This plate joins two guide blocks into the carriage of a test rig's slide. The datum is the middle of the riser that stands on it, with x along the travel and y across.
- Guide blocks are centred at x 13, y ±150. Each has four M8 threads, 14 mm deep, at 45 x 57 mm, and is 70 mm wide.
- The riser, 140 x 220 mm, is held by M12 screws from above at x ±45, y ±85. They reach 13.5 mm below it.
- A stop dog hangs below on two M8 screws from underneath, at x 13, y ±13. They reach 15 mm above it.
- A scale's read head hangs below on two M4 screws from above, at x 1 and 25, y 211.
- The riser pulls up with 3.8 kN at x -41, repeatedly. Thrust along x passes through the plate only if the slide overruns and the dog meets a buffer: up to 10 kN, 165 mm above the buffer.
- 12 a year, in a dry laboratory.

The plate works as a short beam between the blocks. Each half carries 1.9 kN over the 65 mm from a riser screw to the block's middle. The pull stands at x -41, so nearly all of it hangs on the screws at x -45. If only the 70 mm of width on their side worked, 16 mm S235 would see about 50 MPa at the screw holes, which it bears repeatedly.

In an overrun, 10 kN x 165 mm twists each half with 825 N m. That gives about 90 MPa in shear across the screw holes, where S235 yields at 135, so the plate holds. The blocks are worse off: one of this size bears about 330 N m at rest, so both are checked for dents and play after such a hit.

The thickness also suits the screws. An M8 x 30 passes through the plate and fills the block's 14 mm thread, while riser and dog screws find enough thread in the plate itself. No nuts are needed where they couldn't be reached.

The plate runs from y -190 to y 226: it just covers the block on one side and reaches out over the read head on the other. It is laser-cut from 20 mm plate, milled on both faces to 16 mm, with the underside flat within 0.05 mm, and blackened. Bright stock as it comes can be bowed by some tenths over this length, and the screws would then twist the blocks on their rails. All holes are drilled in one jig, because they tie four neighbours together.

The model, in FreeCAD:

```python
"""Carriage plate."""

import FreeCAD as App
import Part
from FreeCAD import Vector

CLEAR = {3: 3.4, 4: 4.5, 5: 5.5, 6: 6.6, 8: 9, 10: 11, 12: 13.5, 16: 17.5}


def grid(xs, ys):
    return [(x, y) for x in xs for y in ys]


def both(v):
    return (-v, v)


GUIDE_Y = 150
BLOCK_X = 451
BLOCK_HOLES = grid(both(22.5), both(28.5))
CARRIAGE_X = 438
CARRIAGE_L = 140
CARRIAGE_T = 16
CARRIAGE_YS = (-190, 226)
CARRIAGE_SCREWS = [(BLOCK_X - CARRIAGE_X + x, s + y) for s in both(GUIDE_Y) for x, y in BLOCK_HOLES]
DOG_HOLES = grid([0], both(13))
DOG_SCREWS = [(BLOCK_X - CARRIAGE_X + x, y) for x, y in DOG_HOLES]
READ_HEAD_Y = 211
READ_HEAD_SCREWS = grid([BLOCK_X - CARRIAGE_X + x for x in both(12)], [READ_HEAD_Y])
RISER_SCREWS = grid(both(45), both(85))
DOWN = Vector(0, 0, -1)


def holes(z, points, d, depth):
    """Round holes that go into the piece from the plane."""
    return [Part.makeCylinder(d / 2, depth, Vector(x, y, z), DOWN) for x, y in points]


top = CARRIAGE_T
carriage = Part.makeBox(
    CARRIAGE_L, CARRIAGE_YS[1] - CARRIAGE_YS[0], CARRIAGE_T, Vector(-CARRIAGE_L / 2, CARRIAGE_YS[0], 0)
)
corners = [e for e in carriage.Edges if e.BoundBox.ZLength > CARRIAGE_T / 2]
carriage = carriage.makeFillet(4, corners)
carriage = carriage.cut(
    holes(top, CARRIAGE_SCREWS, CLEAR[8], CARRIAGE_T)
    + holes(top, READ_HEAD_SCREWS, CLEAR[4], CARRIAGE_T)
    + holes(top, RISER_SCREWS, 12, CARRIAGE_T)
    + holes(top, DOG_SCREWS, 8, CARRIAGE_T)
)

result = carriage
Part.show(result)
```
